In an overload relay this lever carries the compensating bimetal and lifts one end of a toggle spring until it snaps.

From the hinge's axis, in the mid-plane:

- Hinge pin 2 mm; 6.3 mm between side faces. Above 10 mm there is room to 6.5 mm behind.
- Bimetal: 0.7 mm thick, left face 3.4 mm left, pushed right 16 mm below with up to 4.4 N. Its dovetailed root, 6 to 7 mm wide and centred 2 mm behind the mid-plane, starts 10.5 mm above and is 2.4 mm high.
- A 4 mm boss crosses 1.45 mm right, 7.5 mm above. The lever turns up to 10° either way.
- Toggle spring: bore 4.9 mm, outside 6 mm, up to 9.6 N leftward, 19.5 mm right and 1.45 mm above; it tilts in use.
- Return spring: bore 2.8 mm, about 7 N downward at the trip, 11.5 mm right, 2.5 mm above.
- Rest: 15.7 to 18.7 mm right, 1.5 mm below.
- Warm air from the bimetals.
- 100,000 a year.

The bimetal is pushed 16 mm below the hinge and the spring is lifted 19.5 mm beside it, so the lever is a bell crank with a gain of 19.5 / 16 = 1.2.

The bimetal's root lies above the boss that crosses the lever's plane. A bow therefore rises from the arm, passes 2 mm to the right of the boss and 1 mm over it, and ends in a block round the root. Moulding the lever round the dovetail holds the bimetal without play. The bow's top, 2.6 × 6 mm, sees 4.4 N × 28 mm / 6.8 mm³ = 18 MPa. PPS-GF40 bears that in warm air.

The tip is a knife edge 6 mm wide. The toggle spring's end coil rests across it and can tilt with little friction, while two crossed discs of 4.6 mm keep the spring centred. A small cone centres the return spring. The arm's flat underside meets the rest. The hinge bore is 2.15 mm, for free turning on the 2 mm pin.

CAD program (build123d, mm):

```python
"""Release lever. A bell crank: the compensator hangs from its bow, and its tip carries the toggle spring."""

from build123d import *

DRAFT = 0.5
CUT = Mode.SUBTRACT
LEVER_HALF = 3
PIN_D = 2
RUN = 0.15
ANCHOR, RETURN_PIP, ARM_UNDER = (19.5, 1.45), (11.5, 2.5), -1.5
COMPENSATOR_X, COMPENSATOR_T, COMPENSATOR_ROOT = -3.4, 0.7, 10.5
NOSE_D = 4.6


def about(middle, half):
    return middle - half, middle + half


def pull(profile, plane, way, taper, mode):
    """Extrudes a profile from a plane along the vector way, narrowing by taper."""
    body = Solid.extrude(plane * profile.face(), way)
    if taper:
        body = body.draft(body.faces().filter_by(plane, reverse=True), Plane(plane.origin, z_dir=way), taper)
    add(body, mode=mode)


def draw(profile, ys, mode=Mode.ADD):
    """Extrudes an (x, z) profile from ys[0] to ys[1]; what is deeper than 3 mm gets the draft."""
    depth = ys[1] - ys[0]
    pull(profile, Plane.XZ.offset(-ys[0]), (0, depth, 0), DRAFT if abs(depth) > 3.01 else 0, mode)


def outline(points):
    return Face(Wire.make_polygon(points))


def prism(points, ys, mode=Mode.ADD):
    draw(outline(points), ys, mode)


def corners(us, vs):
    return [(us[0], vs[0]), (us[1], vs[0]), (us[1], vs[1]), (us[0], vs[1])]


def block(xs, ys, zs, mode=Mode.ADD):
    prism(corners(sorted(xs), zs), ys, mode)


def peg(centre, d, ys, mode=Mode.ADD):
    draw(Face(Wire.make_circle(d / 2, Plane(centre))), ys, mode)


def across(points, xs, mode=Mode.ADD):
    """Extrudes a (y, z) outline along x."""
    pull(outline(points), Plane.YZ.offset(xs[0]), (xs[1] - xs[0], 0, 0), 0, mode)


def disc(centre, d, zs, mode=Mode.ADD, arc=(0, 360)):
    """An upright cylinder, or its sector between two angles."""
    with Locations(Location((*centre, min(zs)), arc[0])):
        add(Solid.make_cylinder(d / 2, abs(zs[1] - zs[0]), angle=arc[1] - arc[0]), mode=mode)


def pip(root, way, radius, length, mode=Mode.ADD):
    """A cone that centres a spring or leads a pin in."""
    add(Solid.make_cone(radius, 0.6 * radius, length, Plane(root, z_dir=way)), mode=mode)


def spring_nose(edge):
    """Two crossed discs centre the toggle spring, which rocks on the knife edge."""
    peg(edge, NOSE_D, about(0, 0.6))
    disc((edge[0], 0), NOSE_D, about(edge[1], 0.6))


def compensator_outline():
    """As (y, z) from the release lever's hinge; the dovetailed tang is moulded in."""
    root = COMPENSATOR_ROOT
    return [(-0.8, -16.8), (1.7, -16.8), (6, -5), (6, root), (5, root), (5.5, root + 2.4), (-1.5, root + 2.4), (-1, root), (-2, root), (-2, -5)]


def make_compensator():
    with BuildPart() as compensator:
        across(compensator_outline(), (COMPENSATOR_X, COMPENSATOR_X + COMPENSATOR_T))
    return compensator.part


root = COMPENSATOR_ROOT
with BuildPart() as lever:
    with BuildSketch(Plane.XZ):
        Polygon((0, ARM_UNDER), (17, ARM_UNDER), ANCHOR, (18, RETURN_PIP[1]), (8.5, RETURN_PIP[1]), (8.5, root + 0.2), (6.1, root + 2.6),
                (-2, root + 2.6), (-2, root), (4.5, root), (5.5, root - 1), (5.5, 1.5), (0, 1.5), align=None)
        Circle(2.1)
        Circle((PIN_D + RUN) / 2, mode=CUT)
    extrude(amount=LEVER_HALF, both=True)
    for y in (-LEVER_HALF, 6):
        block((-4.5, -1.5), (0, y), (root, root + 3.2))
    spring_nose(ANCHOR)
    pip((RETURN_PIP[0], 0, RETURN_PIP[1]), (0, 0, 1), 1.35, 1.5)
    add(make_compensator(), mode=CUT)

result = lever.part
```
